- Fixed body of a 50:1 harmonic gearbox, including its internal gear. Datum: the face toward the motor adapter, z = 0.
- Toothed steel cup: 100 teeth, module 0.4, tips 42.4, from z = -2.5 to 6.5. A cam bends it out by 0.4 at two opposite places. Its 40.5 barrel runs on to z = 20.2, and its boss to 22.5.
- Adapter: bore 48 H6. A bearing retainer in that bore ends at z = -3.3 and needs 0.2 of play. Four M4 screws on a 71 circle from 45°; O-ring 54 x 1.5.
- Robot link: through bore 63 H7, eight M4 bolts on a 71 circle from 22.5°.
- Output bearing: seat at z = 20, bore 49, ten M3 screws on a 56 circle from 27°, O-ring 47 x 1.
- Gear torque 21 N m, peaks 91; tilt 73 N m.
- Greased, must not leak. Yearly need: 1,500.

A ratio of 50 with 100 cup teeth needs 102 here. Cutting them into the body sends 91 N m straight to the flange without another joint. Pearlitic ductile iron does not scuff against steel teeth. It is turned from hollow bar and the gear is broached; pilots and faces are then ground true to it.

The tooth tips stand at 42.06, which gives 0.57 of engagement where the cup bulges. The register is 3.1 high and leaves the retainer its 0.2.

The flange is 79 x 8. That leaves 1.75 mm outside the 4.5 mm holes for the link's bolts, and the adapter screws have thread through the whole thickness. Behind it a 63 pilot locates the link, and a 62 neck passes through.

Inside, a 49 mm chamber holds grease and leaves 2 mm beside the M3 threads. It narrows to 45 at the end, so that the bearing's spigot keeps 1.2 mm of wall under its O-ring groove.

The part in build123d (millimetres):

```python
"""Housing. Flange, neck and circular spline in one piece; the origin is on the flange's underside."""

import math
from build123d import *

FLANGE_D, FLANGE_T = 79, 8
HOUSING_H = 20
PILOT_D, PILOT_H = 63, 4  # h7, centres the gearbox in the host link
NECK_D = 62
EDGE = 0.5
LEAD = 0.3
ROOT = 0.4
MOUNT_HOLES = (71, 8, 22.5)  # the user's M4 bolts pass through adapter and flange
FLANGE_THREADS = (71, 8, 0)
RING_SCREWS = (56, 10, 27)  # hold the output bearing on the housing
M3, M4, M5 = 3, 4, 5
CLEAR = {M3: 3.4, M4: 4.5, M5: 5.3}
PITCH = {M3: 0.5, M4: 0.7, M5: 0.8}
RING_THREAD_L = 8.5
MOTOR_SINK_D = 4.8
SMALL_SINK_D = 3.4
SLIP = 0.02
REGISTER_FIT = 0.01
RUN_OUT = 3  # pitches of drilled hole under a blind thread
REGISTER_D, REGISTER_H = 48, 3.1  # H6/h5 between adapter and housing; it leaves the input bearing 0.2 of end play
MODULE = 0.4
RING_TEETH = 102
WAVE = MODULE
CUP_TIP_D = 42.4
RING_TEETH_L = 10
WORKING_DEPTH = 0.57
RING_TIP_D = CUP_TIP_D + 2 * (WAVE - WORKING_DEPTH)
RING_GAP, RING_FLANK = 0.49, 20  # the gap where the straight flanks begin; cups, rings and cams are measured and matched
RING_RELIEF_H, RING_RELIEF_R, RING_RELIEF_ANGLE, RING_FLANK_H = 0.2, 0.35, 80, 0.45
CHAMBER_D, CHAMBER_Z, CHAMBER_ROUND = 49, 16, 1  # grease chamber round the cup's barrel
THROAT_D, THROAT_Z = 45, 18
SPIGOT_D, SPIGOT_H = 49, 3
SPIGOT_GROOVE = (47.4, 0.7, 1.4)  # floor diameter, height above the neck, width
FLANGE_GROOVE = (53.5, 57.5, 1.15)  # inside, outside, depth
KEY_ANGLE = -45


def section(*corners):
    """Half section of a turned piece through corners (diameter, z), (diameter, z, "C", chamfer) or (diameter, z, "R", radius)."""
    with BuildSketch(Plane.XZ) as sketch:
        with BuildLine():
            Polyline([(d / 2, z) for d, z, *_ in corners], close=True)
        make_face()
        for d, z, kind, size in sorted((c for c in corners if len(c) == 4), key=lambda c: c[3]):
            corner = sketch.vertices().sort_by_distance((d / 2, z, 0))[0]
            chamfer(corner, size) if kind == "C" else fillet(corner, size)
    return sketch.sketch


def polar(r, angle):
    return r * math.cos(math.radians(angle)), r * math.sin(math.radians(angle))


def angles(count, first=0):
    return [first + 360 * k / count for k in range(count)]


def spots(circle):
    d, count, first = circle
    return [polar(d / 2, a) for a in angles(count, first)]


def at(circle, z, flipped=False):
    """The places of a hole circle at height z; flipped ones are entered from below."""
    return [Location((x, y, z), (180 * flipped, 0, 0)) for x, y in spots(circle)]


def blind_thread(d, length, sink_d):
    """A tapped hole at each current location, with its countersink and the drilled run-out below it."""
    CounterSinkHole(d / 2, sink_d / 2, length, 90)
    Hole((d - PITCH[d]) / 2, length + RUN_OUT * PITCH[d])


def ring_gear_bore():
    """The bore of the circular spline, with a gap on the cam's long axis: relieved tips, straight flanks and round roots."""
    start = Vector(RING_TIP_D / 2 + RING_RELIEF_H, RING_GAP / 2)
    end = start + Vector(RING_FLANK_H, -RING_FLANK_H * math.tan(math.radians(RING_FLANK)))
    centre = start + Vector(polar(RING_RELIEF_R, 90 - RING_FLANK))
    tip = centre - Vector(polar(RING_RELIEF_R, 90 - RING_RELIEF_ANGLE))
    with BuildSketch() as gap:
        with BuildLine():
            flank = Line(start, end)
            TangentArc(start, tip, tangent=start - end)
            mirror(about=Plane.XZ)
            TangentArc(end, (end.X, -end.Y), tangent=flank % 1)
            Line(tip, (tip.X, -tip.Y))
        make_face()
    with BuildSketch() as bore:
        Circle(RING_TIP_D / 2)
        with PolarLocations(0, RING_TEETH, KEY_ANGLE):
            add(gap.sketch)
    return bore.sketch


groove_in, groove_out, groove_h = FLANGE_GROOVE
floor_d, above, width = SPIGOT_GROOVE
register, spigot, top, teeth_end = REGISTER_D - REGISTER_FIT, SPIGOT_D - SLIP, HOUSING_H + SPIGOT_H, RING_TEETH_L - REGISTER_H
with BuildPart() as housing:
    revolve(section(
        (RING_TIP_D, -REGISTER_H, "C", LEAD), (register, -REGISTER_H, "C", LEAD), (register, 0, "R", ROOT),
        (groove_in, 0), (groove_in, groove_h), (groove_out, groove_h), (groove_out, 0),
        (FLANGE_D, 0, "C", EDGE), (FLANGE_D, FLANGE_T, "C", EDGE), (PILOT_D, FLANGE_T, "R", ROOT),
        (PILOT_D, FLANGE_T + PILOT_H - EDGE), (NECK_D, FLANGE_T + PILOT_H), (NECK_D, HOUSING_H, "C", LEAD), (spigot, HOUSING_H),
        (spigot, HOUSING_H + above), (floor_d, HOUSING_H + above), (floor_d, HOUSING_H + above + width), (spigot, HOUSING_H + above + width),
        (spigot, top, "C", LEAD), (THROAT_D, top, "C", LEAD),
        (THROAT_D, THROAT_Z), (CHAMBER_D, CHAMBER_Z), (CHAMBER_D, teeth_end, "R", CHAMBER_ROUND), (RING_TIP_D, teeth_end, "C", LEAD)), Axis.Z)
    with Locations(*at(MOUNT_HOLES, FLANGE_T)):
        Hole(CLEAR[M4] / 2)
    with Locations(*at(FLANGE_THREADS, 0, flipped=True)):
        CounterSinkHole(M4 / 2, MOTOR_SINK_D / 2, FLANGE_T, 90)
    with Locations(*at(RING_SCREWS, HOUSING_H)):
        blind_thread(M3, RING_THREAD_L, SMALL_SINK_D)
    with BuildSketch(Plane.XY.offset(-REGISTER_H)):
        add(ring_gear_bore())
    extrude(amount=RING_TEETH_L, mode=Mode.SUBTRACT)

result = housing.part
```
